Please design the lower half of a hinged paint tin, 50,000 a year. It stands on a table and gets wet daily. Datum: table level under the tray's centre, x along the tin, front at -y.

- Insert: 216.6 x 83.0 mm, corners R8.3, skirt foot at z 0.4, top at z 5.5 with an R1.5 edge. It needs 0.5 mm of play a side, must be held down, and lifts out by hand. It passes on a 30 N thumb push.
- Hinge: 2 mm wire, 182 long, axis at y 43.3, z 8, which must not turn in your half. The lid's six knuckles, 13.8 long and 2.8 across, sit at x ±14.1, ±42.3 and ±70.5.
- Lid: lands at z 8 along the front. Its skirt measures 220.6 x 87.0 inside, corners R10.3, but in the middle 19 mm of the front it stands at y -44.5. There a nib, 0.9 high with an R1.1 crown centred at z 4.8, must snap under your half.

The tray holds water and takes a snap at the front, so I draw it seamless from 0.3 mm tinplate, bought lacquered. Inside it is 217.6 x 84 mm, which gives the insert its 0.5 mm a side. The floor's 0.9 mm radius centres the skirt's foot.

The rim is curled outward 1.2 mm along front, ends and corners. This hides the cut edge and gives the lid a round landing at z 8. In the middle of the front it runs on as a lip, 20 mm wide and 16 at its tip, sloping down at 50 degrees to a rolled edge at y -44.4. The nib catches 0.8 mm under it.

Seven tabs of the rear wall are rolled to a 2.0 mm bore, tight on the wire. Between them the wall is cut back to 1.5 mm below the axis to clear the lid's knuckles.

Four dents in the long walls stand 0.8 mm inward, so they reach 0.3 mm over the insert's edge. They sit at x ±56.4, where the rear wall is whole.

The model, in FreeCAD:

```python
"""Base."""

import FreeCAD as App
import Part
from FreeCAD import Vector
from math import acos, cos, degrees, radians, sin, sqrt, tan

T = 0.3
LENGTH, WIDTH, CORNER_R = 220, 86.4, 10  # over the curled rim
BASE_H, FLOOR_R = 8, 0.9
CURL_R, CURL_ARC = 0.6, 270
ROOT_R = 0.5  # where a dent or boss leaves the sheet
IN_L, IN_W, IN_R = LENGTH - 4 * CURL_R, WIDTH - 4 * CURL_R, CORNER_R - 2 * CURL_R
CORNER_X, CORNER_Y = LENGTH / 2 - CORNER_R, WIDTH / 2 - CORNER_R
KNUCKLES, KNUCKLE_PITCH, KNUCKLE_GAP, KNUCKLE_ARC = 13, 14.1, 0.3, 310
WIRE_D = 2
RELIEF = 1.5  # a wall is cut back this far beside the other shell's knuckles
KNUCKLE_L, HINGE_L = KNUCKLE_PITCH - KNUCKLE_GAP, KNUCKLES * KNUCKLE_PITCH
KNUCKLE_X = [(i - KNUCKLES // 2) * KNUCKLE_PITCH for i in range(KNUCKLES)]
BASE_KNUCKLE_R = WIRE_D / 2 + T
HINGE_Y = IN_W / 2 + BASE_KNUCKLE_R
HINGE = Vector(0, HINGE_Y, BASE_H)
LIP_W, LIP_TIP_W, LIP_OUT = 20, 16, 1.2
LIP_SLOPE = 50  # it brings the nib clear of the lid's shoulder
BOSS_L, BOSS_R, BOSS_H = 5, 1, 0.15  # in the middle of the lip
INSERT_PLAY, DECK_Z = 0.5, 5.5  # a side; over the table
DECK_R = 1.5
DENT_X, DENT_L, DENT_R, DENT_H = 4 * KNUCKLE_PITCH, 4, 2, 0.8  # in the long walls, where the rear one is whole
DENT_Z = DECK_Z - DECK_R + sqrt((DECK_R + DENT_R) ** 2 - (DECK_R + INSERT_PLAY + DENT_R - DENT_H) ** 2)


def polar(centre, radius, angle):
    """The point of a circle at this angle in degrees."""
    return centre + Vector(radius * cos(radians(angle)), radius * sin(radians(angle)), 0)


def join_arcs(arcs, closed=True):
    """Wire that runs through these arcs in turn, with straight lines between them."""
    edges = [arcs[0].toShape()]
    for last, arc in zip(arcs, arcs[1:]):
        edges += [Part.LineSegment(last.EndPoint, arc.StartPoint).toShape(), arc.toShape()]
    if closed:
        edges.append(Part.LineSegment(arcs[-1].EndPoint, arcs[0].StartPoint).toShape())
    return Part.Wire(edges)


def curl(place, radius, arc):
    """Section of an edge that rises at the origin and is rolled over toward +x."""
    centre, bore = Vector(radius, 0, 0), radius - T
    section = join_arcs([
        Part.Arc(Vector(0, 0, 0), polar(centre, radius, 180 - arc / 2), polar(centre, radius, 180 - arc)),
        Part.Arc(polar(centre, bore, 180 - arc), polar(centre, bore, 180 - arc / 2), Vector(T, 0, 0)),
    ])
    section.Placement = place
    return section


def wall_plane(x, y, z):
    """Cuts across the long wall whose inner face is at y: x points out, y up."""
    return App.Placement(Vector(x, y, z), App.Rotation(Vector(0, y, 0), Vector(0, 0, 1), Vector(y, 0, 0)))


def make_knuckle(height, radius):
    """Tab of a rear wall, rolled about an axis at this height."""
    section = curl(wall_plane(-KNUCKLE_L / 2, HINGE_Y - radius, height), radius, KNUCKLE_ARC)
    tab = Part.makeBox(KNUCKLE_L, T, RELIEF, Vector(-KNUCKLE_L / 2, HINGE_Y - radius, height - RELIEF))
    return Part.Face(section).extrude(Vector(KNUCKLE_L, 0, 0)).fuse(tab)


def make_dent(length, radius, height, inset, root_r=ROOT_R):
    """Pressed down through a sheet that lies on z = 0, with rounded roots: its crown (inset 0) or its hollow (inset T)."""
    flank = acos(1 - height / (radius + root_r))
    half_w, top = (radius + root_r) * sin(flank), T + inset / 2
    root, centre = Vector(half_w, -root_r, 0), Vector(0, radius - height, 0)
    root_arc = Part.Arc(
        Vector(half_w, inset, 0),
        polar(root, root_r + inset, 90 + degrees(flank) / 2),
        polar(root, root_r + inset, 90 + degrees(flank)),
    )
    crown_arc = Part.Arc(
        root_arc.EndPoint,
        polar(centre, radius - inset, degrees(flank) / 2 - 90),
        Vector(0, inset - height, 0),
    )
    sides = Part.makePolygon([
        Vector(0, inset - height, 0),
        Vector(0, top, 0),
        Vector(half_w, top, 0),
        Vector(half_w, inset, 0),
    ])
    outline = Part.Wire([root_arc.toShape(), crown_arc.toShape()] + sides.Edges)
    outline.Placement = App.Placement(
        Vector(length / 2, 0, 0), App.Rotation(Vector(0, 1, 0), Vector(0, 0, 1), Vector(1, 0, 0))
    )
    section = Part.Face(outline)

    end = section.revolve(Vector(length / 2, 0, 0), Vector(0, 0, -1), 180)
    half = end.fuse(section.extrude(Vector(-length, 0, 0)))
    return half.fuse(half.rotated(Vector(0, 0, 0), Vector(0, 0, 1), 180)).removeSplitter()


def make_lip(y, z, width, tip_w, out, slope):
    """Where a front wall's edge, at y and z, runs on outward and back before it is rolled."""
    rim, tip = y - 2 * CURL_R, y - 2 * CURL_R - out
    bend, roll = Vector(CURL_R, 0, 0), Vector(CURL_R + out, -out * tan(radians(slope)), 0)
    bore = CURL_R - T
    start = 90 - slope
    end = start - CURL_ARC
    section = join_arcs([
        Part.Arc(Vector(0, 0, 0), polar(bend, CURL_R, (180 + start) / 2), polar(bend, CURL_R, start)),
        Part.Arc(polar(roll, CURL_R, start), polar(roll, CURL_R, (start + end) / 2), polar(roll, CURL_R, end)),
        Part.Arc(polar(roll, bore, end), polar(roll, bore, (start + end) / 2), polar(roll, bore, start)),
        Part.Arc(polar(bend, bore, start), polar(bend, bore, (180 + start) / 2), Vector(T, 0, 0)),
    ])
    section.Placement = wall_plane(-width / 2, y, z)
    lip = Part.Face(section).extrude(Vector(width, 0, 0))
    corner = Part.Face(Part.makePolygon([
        Vector(tip_w / 2, tip, 0),
        Vector(width / 2, tip, 0),
        Vector(width / 2, rim, 0),
        Vector(tip_w / 2, tip, 0),
    ])).extrude(Vector(0, 0, 2 * z))
    return lip.cut(corner).cut(corner.mirror(Vector(0, 0, 0), Vector(1, 0, 0)))


def make_base_form(grow, height):
    """The solid within the drawn base's inner face (grow 0) or outer face (grow T)."""
    length, width, bottom = IN_L + 2 * grow, IN_W + 2 * grow, T - grow
    form = Part.makeBox(length, width, height - bottom, Vector(-length / 2, -width / 2, bottom))
    form = form.makeFillet(IN_R + grow, [e for e in form.Edges if e.BoundBox.ZLength > 1])
    return form.makeFillet(FLOOR_R + grow, [e for e in form.Edges if e.BoundBox.ZMax < bottom + 0.1])


def press(body, places, length, radius, height):
    """Presses the same dent into a body's sheet at each of these locations."""
    crown = make_dent(length, radius, height, 0)
    hollow = make_dent(length, radius, height, T)
    for place in places:
        crown.Placement = place
        hollow.Placement = place
        body = body.fuse(crown).cut(hollow)
    return body


x, y, wall_h = IN_L / 2, IN_W / 2, BASE_H - CURL_R
base = make_base_form(T, wall_h).cut(make_base_form(0, wall_h))

# rim: rolled along front, ends and corners
corners = [
    (Vector(CORNER_X, CORNER_Y, wall_h), 90),
    (Vector(CORNER_X, -CORNER_Y, wall_h), 0),
    (Vector(-CORNER_X, -CORNER_Y, wall_h), -90),
    (Vector(-CORNER_X, CORNER_Y, wall_h), 180),
]
rim = join_arcs(
    [
        Part.Arc(polar(centre, IN_R, start), polar(centre, IN_R, start - 45), polar(centre, IN_R, start - 90))
        for centre, start in corners
    ],
    closed=False,
)
base = base.fuse(rim.makePipeShell([curl(wall_plane(CORNER_X, y, wall_h), CURL_R, CURL_ARC)], True, False))

# the curl runs out toward the hinge
wedge = Part.Face(Part.makePolygon([
    Vector(HINGE_L / 2, y, wall_h),
    Vector(CORNER_X, y, wall_h),
    Vector(CORNER_X, WIDTH / 2 + T / 2, wall_h),
    Vector(HINGE_L / 2, y + T, wall_h),
    Vector(HINGE_L / 2, y, wall_h),
])).extrude(Vector(0, 0, BASE_H))
run_out = Part.Face(curl(wall_plane(CORNER_X, y, wall_h), CURL_R, 180))
run_out = run_out.extrude(Vector(HINGE_L / 2 - CORNER_X, 0, 0)).common(wedge)
base = base.fuse(run_out).fuse(run_out.mirror(Vector(0, 0, 0), Vector(1, 0, 0)))

relief_l = HINGE_L + KNUCKLE_GAP
base = base.cut(Part.makeBox(relief_l, 2 * RELIEF, 2 * RELIEF, HINGE - Vector(relief_l / 2, RELIEF, RELIEF)))
knuckle = make_knuckle(BASE_H, BASE_KNUCKLE_R)
for at in KNUCKLE_X[0::2]:
    base = base.fuse(knuckle.translated(Vector(at, 0, 0)))
base = base.removeSplitter()

# catch lip: the rim runs on outward and down before it is rolled under
base = base.cut(
    Part.makeBox(LIP_W, 2 * CURL_R, BASE_H, Vector(-LIP_W / 2, -WIDTH / 2 - CURL_R, wall_h - BASE_H / 2))
)
base = base.fuse(make_lip(-y, wall_h, LIP_W, LIP_TIP_W, LIP_OUT, LIP_SLOPE))
boss_place = App.Placement(
    Vector(0, -y - CURL_R, wall_h), App.Rotation(Vector(1, 0, 0), LIP_SLOPE)
) * App.Placement(
    Vector(0, -LIP_OUT / 2 / cos(radians(LIP_SLOPE)), CURL_R), App.Rotation(Vector(1, 0, 0), 180)
)
base = press(base, [boss_place], BOSS_L, BOSS_R, BOSS_H)

# the deck's edge snaps under these dents
dent_places = [
    App.Placement(Vector(at, side * y, DENT_Z), App.Rotation(Vector(1, 0, 0), -side * 90))
    for at in (-DENT_X, DENT_X)
    for side in (1, -1)
]
base = press(base, dent_places, DENT_L, DENT_R, DENT_H)

result = base.removeSplitter()
Part.show(result)
```
